This part closes the left end of a horizontal smoking chamber, a steel pipe 610 mm across with an 8 mm wall, sawn square. It also lets the smoke out.

Outside it, a collector box is welded on. Measured from the pipe's axis, the box is 430 mm wide and 110 mm high, centred, with 5 mm walls; the top of its floor is 50 mm below the axis. Box and chimney weigh about 30 kg, centred about 85 mm outside the plate. Wind on the chimney adds up to 65 N·m.

Smoke should leave at the level of the meat, 26 mm above the axis. The chimney's bore is 136 cm², and the way out must not choke it. Rain and tar that gather in the box have to run back into the chamber, which has a drain. The gas reaches 200 °C. All joints must be smoke-tight. Quantity: 40 a year.

A flat disc does the job: 8 mm S235, laser cut, and as thick as the pipe it is welded to. It lies against the pipe's sawn end. I make it 604 mm across, 3 mm inside the pipe's edge all round, and that step is the seat for a continuous corner weld.

The outlet is one wide slot, 410 × 92 mm. Its 376 cm² is 2.8 times the chimney's bore, so it won't be the restriction. It runs from 50 mm below the axis to 42 mm above, which takes in the level of the meat.

The lower edge is exactly flush with the top of the box's floor. Any sill there would hold back water and tar. At the sides 5 mm of plate shows inside the box, and 8 mm at the top. The corners are rounded at 10 mm.

The 30 kg outside and the wind put about 25 + 65 = 90 N·m on the plate, little for 8 mm steel.

The part in FreeCAD (millimetres):

```python
"""Exhaust end."""

import FreeCAD as App
import Part
from FreeCAD import Vector

PLATE = 8
SHEET = 5
CHAMBER_R = 305
END_STEP = 3  # the chamber's end plates lie this far inside the shell's edge, for the corner weld
COLLECTOR_H = 110
EXHAUST_W, EXHAUST_H = 410, 92

opening_z = SHEET + (EXHAUST_H - COLLECTOR_H) / 2  # flush with the collector's floor, which drains into the chamber
opening = Part.makeBox(
    PLATE, EXHAUST_W, EXHAUST_H, Vector(-PLATE, -EXHAUST_W / 2, opening_z - EXHAUST_H / 2)
)
opening = opening.makeFillet(10, [e for e in opening.Edges if e.BoundBox.XLength > PLATE / 2])

plate = Part.makeCylinder(CHAMBER_R - END_STEP, PLATE, Vector(-PLATE, 0, 0), Vector(1, 0, 0))
result = plate.cut(opening)
Part.show(result)
```
